On the tilting cradle of a machine-tool table, the plugs of a built-in motor are reached from above through an opening 61 × 134 mm. Please design its lid. Around the opening the casting has a recess of 86.4 × 167.4 mm, 2.8 mm deep, with 8.7 mm corners. Measured from the common centre, M5 threads are at ±33.5 mm and ±74 mm. A rubber gasket, 0.8 mm thick when squeezed, lies in the recess first. The cradle tilts as far as 120°, so coolant and chips arrive from every side, and workpieces turn close by. 150 lids a year.

Workpieces turn close by, so the lid should hardly stand above the casting. With 0.8 mm of gasket in a 2.8 mm recess, a 2.5 mm sheet ends up 0.5 mm proud. That leaves its edge easy to find and lift, yet gives chips little to pile up against. The screws' button heads (M5, ISO 7380) add 2.75 mm, so workpieces must clear 3.25 mm above the casting.

I cut it by laser from DC01 and powder coat it. The outline is 85 × 166 mm with 8 mm corners, 0.7 mm smaller than the recess all round, which allows for the coating and for placing the lid by hand. It covers the opening by 12 mm along the long sides and 16 mm at the ends. Six 5.5 mm holes take the screws: one at each corner, 9 mm from the edges, and one midway along each long side.

The four corner screws alone don't keep coolant out: along the long sides they are 148 mm apart. Pressing the 12 mm wide rubber with only 0.3 N/mm² takes 3.6 N/mm, and under that half the lid's width (42.5 × 2.5 mm, I = 55 mm⁴), even if held rigidly at both screws, bows 3.6 × 148⁴ / (384 × 210,000 × 55) = 0.39 mm. A 1 mm gasket is squeezed by just 0.2 mm, so with these alone it lies loose midway. Hence the two further screws, at ±36.5 mm and 0. They halve the span and cut the bow to a sixteenth, 0.02 mm; even if the sheet can turn freely at the screws, it bows five times that, 0.12 mm, still less than the squeeze. I ask the casting's designer for two more M5 threads there, and the gasket's for two 5.5 mm holes. These two sit 6 mm from the edge, as at ±33.5 mm their threads would leave only 0.5 mm of metal beside the opening.

The part in build123d (millimetres):

```python
"""Hatch. Its centre lies at x = -271.5, y = 17, its long sides run along y, and its underside, on the gasket, is at z = 0."""

from build123d import *

def grid(firsts, seconds):
    return [(a, b) for a in firsts for b in seconds]


def inset(span, by):
    return span[0] + by, span[1] - by


def oblong(first, second, radius=0):
    return [(first[0], second[0], radius), (first[1], second[0], radius), (first[1], second[1], radius), (first[0], second[1], radius)]


SHEET = 2.5  # thin covers and guards
CLEARANCE = {3: 3.4, 4: 4.5, 5: 5.5, 6: 6.6, 8: 9, 10: 11, 12: 13.5, 16: 17.5}
HATCH_X = (-314, -229)
HATCH_Y = (-66, 100)
HATCH_SCREWS = grid(inset(HATCH_X, 9), inset(HATCH_Y, 9)) + grid(inset(HATCH_X, 6), (sum(HATCH_Y) / 2,))  # the last two keep the long sides down on the gasket


def outline(points, plane=Plane.XY):
    """A polygon; a third number rounds that corner."""
    with BuildSketch() as flat:
        with BuildLine():
            Polyline(*[p[:2] for p in points], close=True)
        make_face()
        for x, y, *radius in points:
            if radius and radius[0]:
                fillet(flat.vertices().sort_by_distance((x, y, 0))[0], radius[0])
    return plane * flat.sketch


HATCH = oblong(HATCH_X, HATCH_Y, 8)
points = HATCH
thickness = SHEET
holes = [(HATCH_SCREWS, CLEARANCE[5])]
windows = ()

with BuildPart() as piece:
    with BuildSketch():
        add(outline(points))
        for window in windows:
            add(outline(window), mode=Mode.SUBTRACT)
        for spots, d in holes:
            with Locations(*spots):
                Circle(d / 2, mode=Mode.SUBTRACT)
    extrude(amount=thickness)

result = piece.part
```
